Four cables and conduits leave a robot's deck at one point, and two of them swing with its water cannon. A bought split rubber insert grips them; design the fitting that holds this insert in the deck.

- Insert: 36 mm diameter and 14 mm long, with a 38 mm bead, 4 mm wide, that starts 5 mm above its lower end.
- The insert goes in from above and must stay when a cable is tugged.
- Deck: painted steel sheet, 2 mm thick, with a 42.4 mm hole. Nothing may hang more than 10 mm below its upper face.
- Boots, hoses and debris strike it from outside.
- No edge may cut rubber or cable.
- Made 150 times a year, with no tooling of its own.

A 2 mm sheet edge would neither grip the insert's bead nor survive a kick, so the hole gets a thick metal ring. It is turned from stainless steel 304 bar in simple steps and welded to the deck; chipped paint then does not matter.

A 42 mm spigot drops 5 mm into the deck's hole and centres the ring. A 52 mm flange, 3 mm thick, rests on the sheet and carries the weld. Above it a 46 mm collar rises to 13 mm and shields the insert.

The bore is 36 mm, with a groove 38 mm across and 4 wide, starting 2 mm above the deck. The bead snaps into it and holds the insert against a tug. Behind the groove 4 mm of wall remain.

Both mouths and the outer corners have 1 mm chamfers, so that neither rubber nor cable meets a sharp edge there. A tug presses the rubber bead against the groove's two edges at the bore, and left square they could cut it. Both are therefore broken by 0.3 mm; 0.7 mm of the groove's 1 mm depth still stands square to hold the bead.

CAD program (CadQuery, mm):

```python
"""Cable bush."""

import cadquery as cq

# half section (radius, z), with 1 mm chamfers on the outer corners and the bore's mouths
section = [
    (19, -5), (20, -5), (21, -4), (21, 0),
    (25, 0), (26, 1), (26, 2), (25, 3),
    (23, 3), (23, 12), (22, 13),
    (19, 13), (18, 12), (18, -4),
]
body = cq.Workplane("XZ").polyline(section).close().revolve(360, (0, 0, 0), (0, 1, 0))

# for the insert's bead
groove = cq.Workplane("XY", origin=(0, 0, 2)).circle(38 / 2).circle(35 / 2).extrude(4)
body = body.cut(groove)

# a tug presses the bead against the groove's two edges at the bore
result = (
    body.edges("%CIRCLE")
    .filter(lambda e: abs(e.radius() - 18) < 0.01 and 1.9 < e.Center().z < 6.1)
    .chamfer(0.3)
)
```
